A pump's head is held down on its body by one ring, which is taken off by hand for service. Heights are from the plate under the pump. The stainless body has an external M84 x 1.5 thread from 4.5 to 13 mm. The head's flange is 79.9 mm across with its top at 17 mm; above that the head is 70 mm across. Liquid at up to 8 bar pushes the head up over a seal circle of 73.9 mm. An oil bleed port in the body reaches up to 7.5 mm and must stay accessible. Tube stubs stand out from the head, with their undersides at 25.5 mm, and the ring has to come free of its thread below them. Around the axis, 120 mm across is clear up to 22.7 mm; above that, the nut of an elbow on one of the stubs leaves only 96 mm. Solvent may drip on it. Make 600 a year, two for each product.

The load is 4,290 mm² x 0.8 MPa = 3,430 N, taken by an inward lip. With all of it at the lip's inner edge, 7 mm from the root, the 3 mm lip sees 6 x 12.9 N/mm x 7 / 3² = 60 MPa. That is low for 6061-T6. Greased aluminium also galls less on a stainless thread than stainless would. Black anodising protects the outside.

The ring is 12 mm high and sits from 8 to 20 mm, just above the bleed port. To leave the thread it rises 5 mm, which brings its top to 25 mm, half a millimetre under the stubs. A millimetre more would trap it. At 96 mm across, measured over the knurl, it has nothing to spare inside the elbow's nut: only the chamfers on the two keep them apart, and the ring can shift 0.25 mm on the head. That is a miss. The ring must be 94 mm across over the knurl, which leaves 1 mm all round.

The 70.5 mm bore passes the head with 0.25 mm all round. A relief 2.5 mm wide under the lip gives the threading tool its run-out. Bore, thread and the knurl for the hand are made in one chucking, so they run true to each other.

The model, in CadQuery:

```python
"""Clamp ring; z runs up from its lower face, which sits 8 mm above the plate."""

import cadquery as cq

NECK = 84
NECK_RELIEF = 2.5
RING_D = 96
RING_H = 12
LIP = 3
BASE_D = 70

d = RING_D
h = RING_H
thread = NECK
relief = NECK_RELIEF
bore = BASE_D + 0.5

# its diamond knurl is rolled but not drawn
ring = (
    cq.Workplane("XY")
    .circle(d / 2)
    .extrude(h)
    .edges("%CIRCLE")
    .chamfer(0.5)
    .faces(">Z")
    .workplane()
    .hole(bore)
)

thread_bore = cq.Workplane("XY").circle(thread / 2).extrude(h - LIP)
thread_relief = (
    cq.Workplane("XY", origin=(0, 0, h - LIP - relief))
    .circle((thread + 0.5) / 2)
    .extrude(relief)
)

result = ring.cut(thread_bore).cut(thread_relief)
```
